- The fixed port panel of a drone's V-tail, ahead of a hinged control surface.
- Datum: a 3 mm carbon rod that runs through the panel along the span; x forward from it, span measured from the boom's axis.
- Inboard, at 35 mm: the tail hub, with a symmetrical 9% section from x = 99 to -70. A tongue of the hub enters the panel by 14 mm between x = 7 and 77, shaped to the inside of the section.
- Outboard, at 256 mm: a glued tip with its own rib, section from x = 40 to -70.
- Control surface: hinge at x = -34, from 35.6 to 255.4 mm, nose radius 3.6 mm inboard and 3.4 mm outboard, travel up to 38° each way.
- Air load 6 N over the tail panel.
- Far behind the balance point, so mass costs double.
- 30 a year.

Mass this far aft must be balanced in the nose, so the panel is a shell of 0.5 mm PLA with one web. The web joins both skins at the carbon rod and holds it in a 3.3 mm bore. The skins take most of the bending: at the root they are about 30 times as stiff as the rod (3 GPa x 5000 mm⁴ against 130 GPa x 4 mm⁴). The rod could also bear it alone: 6 N at about 120 mm from the root is 0.72 N m, or 270 MPa in the rod, and carbon rod stands over 1000 MPa.

At the root, a 0.9 mm rib closes the section ahead of the hub's tongue and behind it. Between them it is open, so the tongue slides in and is glued to the skin over 14 mm. The outer end has no rib, because the tip brings one.

The rear edge is a hollow cove round the hinge, 0.5 mm clear of the control surface's nose, with a 0.5 mm wall that closes the shell. It ends 2.8 mm ahead of the hinge line, which leaves the surface free to swing.

It is printed standing on its root rib, 221 mm tall. The skins then rise almost straight and need no support, and the section is true at every height.

CAD program (build123d, mm):

```python
"""Left stabiliser. The brief's datum, the carbon rod, lies at x = -745 here; y is the span from the boom's axis."""

import math
from functools import cache
from build123d import *

SKIN = 0.5
RIB = 0.9
SLIP = 0.3  # play of a tube or rod in a printed bore
TRAILING_EDGE = 2 * SKIN  # two beads thick
TAIL_THICKNESS = 0.09
TAIL_EDGE_X = -815
STAB_LEAD = -637
STAB_SWEEP = 14.8
STAB_ROOT = 35
RUDDER_END = 256
STAB_SPAN = 300
TAIL_ROD_D = 3
TAIL_SPAR_X = -745
RUDDER_HINGE_X = -779
SPIGOT_X = (-738, -668)


def tan(degrees):
    return math.tan(math.radians(degrees))


def block(xs, ys, zs):
    """A box between two values on each axis."""
    return Solid.make_box(*(abs(a - b) for a, b in (xs, ys, zs)), Plane((min(xs), min(ys), min(zs))))


def rod(start, end, d, end_d=None):
    """A cylinder or a cone from one point to another."""
    way = Vector(end) - Vector(start)
    plane = Plane(start, z_dir=way)
    return Solid.make_cone(d / 2, end_d / 2, way.length, plane) if end_d else Solid.make_cylinder(d / 2, way.length, plane)


def spanwise(at, y0, y1, d, end_d=None):
    return rod((at[0], y0, at[1]), (at[0], y1, at[1]), d, end_d)


def naca(u, chord, thickness, camber):
    """Height of the mean line and half thickness of a four-digit section, at the fraction u of its chord."""
    half = 5 * thickness * chord * (0.2969 * u**0.5 - 0.126 * u - 0.3516 * u**2 + 0.2843 * u**3 - 0.1036 * u**4) + u * TRAILING_EDGE / 2
    return camber * chord * (1 - ((u - 0.4) / (0.4 if u < 0.4 else 0.6)) ** 2), half


def foil(place, chord, thickness, camber=0, wall=0, swell=(1, 1)):
    """A section with its leading edge at the place and its chord along -x; with wall, the room inside it."""
    reach, steps = 1, 10
    while wall and naca(reach, chord, thickness, camber)[1] < wall + TRAILING_EDGE / 2:
        reach -= 0.001

    def point(a):
        mean, half = naca(reach * a * a, chord, thickness, camber)
        return Vector(-reach * a * a * chord, 0, mean + (half * swell[0] if a < 0 else -half * swell[1]))

    points = []
    for k in range(-steps, steps + 1):
        way = (point(k / steps + 1e-4) - point(k / steps - 1e-4)).normalized()
        points.append(point(k / steps) + Vector(way.Z, 0, -way.X) * wall)
    return place * Wire([Edge.make_spline(points, parameters=list(range(len(points)))), Edge.make_line(points[-1], points[0])])


def tail_section(lead, sweep, span, wall=0, thickness=TAIL_THICKNESS, grow=0):
    nose = lead - span * tan(sweep) + grow
    return foil(Pos(nose, span, 0), nose - TAIL_EDGE_X + max(grow, 0), thickness, 0, wall)


def tail_body(lead, sweep, start, end, wall=0):
    return Solid.make_loft([tail_section(lead, sweep, start, wall), tail_section(lead, sweep, end, wall)], True)


def rudder_radius(span):
    chord = STAB_LEAD - span * tan(STAB_SWEEP) - TAIL_EDGE_X
    return naca(1 - (RUDDER_HINGE_X - TAIL_EDGE_X) / chord, chord, TAIL_THICKNESS, 0)[1]


def spar_web(at, d, y0, y1, sleeve_end=None):
    """A web from skin to skin, with the sleeve of a tube or rod."""
    return [block((at[0] - SKIN / 2, at[0] + SKIN / 2), (y0, y1), (-40, 40)), spanwise(at, y0, sleeve_end or y1, d + SLIP + 2 * SKIN)]


def cove(hinge, y0, y1, radii, lip, wall=0):
    """The room of a control surface: a cone round its nose, and all that lies behind the lips."""
    return [spanwise(hinge, y0, y1, *(2 * (r + wall) for r in radii)), block((hinge[0] - 100, hinge[0] + lip + wall), (y0, y1), (-30, 30))]


@cache
def make_left_stabiliser():
    hinge, spar = (RUDDER_HINGE_X, 0), (TAIL_SPAR_X, 0)
    radii = [rudder_radius(span) + 0.3 for span in (STAB_ROOT, RUDDER_END)]
    with BuildPart() as room:
        add(tail_body(STAB_LEAD, STAB_SWEEP, STAB_ROOT - 1, RUDDER_END + 1, SKIN))
        add([block(xs, (0, STAB_ROOT + RIB), (-20, 20)) for xs in ((TAIL_EDGE_X, SPIGOT_X[0]), (SPIGOT_X[1] + SLIP, STAB_LEAD))], mode=Mode.SUBTRACT)  # the root rib, open for the hub's tongue
        add([*spar_web(spar, TAIL_ROD_D, 0, STAB_SPAN), *cove(hinge, STAB_ROOT - 1, RUDDER_END + 2, radii, 2.8, SKIN)], mode=Mode.SUBTRACT)
    with BuildPart() as panel:
        add(tail_body(STAB_LEAD, STAB_SWEEP, STAB_ROOT, RUDDER_END))
        add(room.part, mode=Mode.SUBTRACT)
        add([*cove(hinge, STAB_ROOT - 1, RUDDER_END + 2, radii, 2.8), spanwise(spar, 0, STAB_SPAN, TAIL_ROD_D + SLIP)], mode=Mode.SUBTRACT)
    return panel.part


result = make_left_stabiliser()
```
